Inside a robot's base a cable harness, 21 mm thick with cables of up to 6 mm, leaves the lower end of an aluminium sleeve and bends away while it twists by up to 240° either way, and it must not run over any edge sharper than 3 mm radius. The sleeve is 41.96 mm outside and 38 mm inside, and it hangs through a belt pulley with a 44 mm bore that is mounted before the harness and turns at up to 3,300 rpm. Measured upward from the sleeve's end, the heads of the pulley's screws begin at 7.5 mm, on a 51 mm circle; 500 sleeves a year need this guard.

The sleeve's wall is only 2 mm, too thin for the radius that the cables need. A thicker end on the sleeve itself wouldn't pass the 44 mm pulley bore, so the mouth is a separate ring that goes on after the pulley.

I turn it from 6061, 47 mm outside and 9 mm long. Its wall is 4.5 mm at the free end, enough for a 4 mm radius on the inner edge. The 38 mm bore continues that of the sleeve.

A socket 42 mm wide and 4 mm deep slips over the sleeve with 0.04 mm of play, a gap that suits adhesive. No screw can then come loose near the cables. The ring's upper end stays 3.5 mm below the spinning screw heads.

The model, in FreeCAD:

```python
"""J1 bell mouth."""

import math
import FreeCAD as App
import Part
from FreeCAD import Vector

EDGE = 0.3
SLEEVES = {"J1": (42, 38)}  # outside, bore
MOUTH_LONG, MOUTH_SOCKET, MOUTH_WALL, MOUTH_FLARE = 9, 4, 4.5, 4  # the bell mouth on a sleeve's free end


def bell_mouth(joint):
    """Bonded on the sleeve beyond the pulley and its screws; the harness bends over its radius."""
    d, bore = SLEEVES[joint]
    start = MOUTH_SOCKET - MOUTH_LONG
    outer, socket, inner = bore / 2 + MOUTH_WALL, d / 2, bore / 2

    # (radius, height) corners, with a lead-in on every edge
    corners = [
        (inner + MOUTH_FLARE, start),
        (outer - EDGE, start),
        (outer, start + EDGE),
        (outer, MOUTH_SOCKET - EDGE),
        (outer - EDGE, MOUTH_SOCKET),
        (socket + EDGE, MOUTH_SOCKET),
        (socket, MOUTH_SOCKET - EDGE),
        (socket, 0),
        (inner + EDGE, 0),
        (inner, -EDGE),
        (inner, start + MOUTH_FLARE),
    ]
    points = [Vector(r, 0, z) for r, z in corners]
    reach = MOUTH_FLARE * (1 - math.sqrt(0.5))
    flare = Part.Arc(points[-1], Vector(inner + reach, 0, start + reach), points[0]).toShape()
    profile = Part.Face(Part.Wire(Part.makePolygon(points).Edges + [flare]))
    return profile.revolve(Vector(0, 0, 0), Vector(0, 0, 1), 360)


result = bell_mouth("J1")
Part.show(result)
```
